Ethane gas, limited to 25 bar, rises through this pipe from a drier in a freezer's machine base to the top of a heat exchanger in the foam of the left wall, where a leak can't be repaired. From the cabinet's centre line, its front plane and the underside of its floor, the exchanger's port opens forward at 310 mm left, 408 mm back and 286 mm up, and the drier opens to the left at 208 mm left, 365 mm back and 88 mm below the floor, each with an 8.2 mm bore 8 mm deep. The pipe passes a floor slot of 62 × 14 mm, from 196 to 258 mm left at 365 mm back; a flange of the base lies under the floor from the outer wall to 309 mm left, a vacuum panel's face is 329 mm left and the chamber's cooling tubes reach 241 mm left. The yearly need is 2,000.

To leave only the exchanger's joint in the foam, the pipe is one piece of copper, 8 mm outside with a 0.8 mm wall and about 510 mm long, made on a CNC tube bender. At 25 bar the wall sees 2.5 × 6.4 / 1.6 = 10 MPa.

It leaves the port forwards, turns down at 365 mm back and descends 310 mm left, where 15 mm of foam remains between it and the vacuum panel. Carried straight on, it would land on the base's flange. So it steps 60 mm to the right, 50 mm above the floor's underside, and goes through the slot at 250 mm left.

Below the floor it ends in a 50 mm foot that points at the drier, where the joint can be brazed after the cabinet is on its base. Leg and foot together are 54 mm long, so they pass through the 62 mm slot. All four bends have a 16 mm radius, twice the diameter.

The model, in CadQuery:

```python
"""Riser. x = 0 is the cabinet's centre line, with left negative; y = 0 is its front plane, with y to the back; z = 0 is the ground, 440 below the underside of the cabinet's floor."""

import cadquery as cq

SOCKET = 8
JOINT_Z = 352
EXCHANGER_AT = (-289, 420, 640)
EXCHANGER_PORTS = (86, 21)
PORT = 12
ETHANE_X = EXCHANGER_AT[0] - EXCHANGER_PORTS[1]
TOP_PORT = EXCHANGER_AT[2] + EXCHANGER_PORTS[0]
PORT_Y = EXCHANGER_AT[1] - PORT + SOCKET
FOOT = 50
RISER = (-250, 365)


def drop(x, y, z):
    """Down through the floor, and a foot to the right."""
    return [(x, y, z), (x, y, JOINT_Z), (x + FOOT, y, JOINT_Z)]


RISER_LINE = 8, 0.8, 16, [(ETHANE_X, PORT_Y, TOP_PORT), (ETHANE_X, RISER[1], TOP_PORT), (ETHANE_X, RISER[1], 490), *drop(*RISER, 490)]


def pipe(d, wall, radius, corners):
    points = [cq.Vector(*corner) for corner in corners]
    path = cq.Wire.makePolygon(points).fillet(radius)
    start = cq.Plane(origin=points[0], normal=points[1] - points[0])
    return cq.Workplane(start).circle(d / 2).circle(d / 2 - wall).sweep(path)


result = pipe(*RISER_LINE)
```
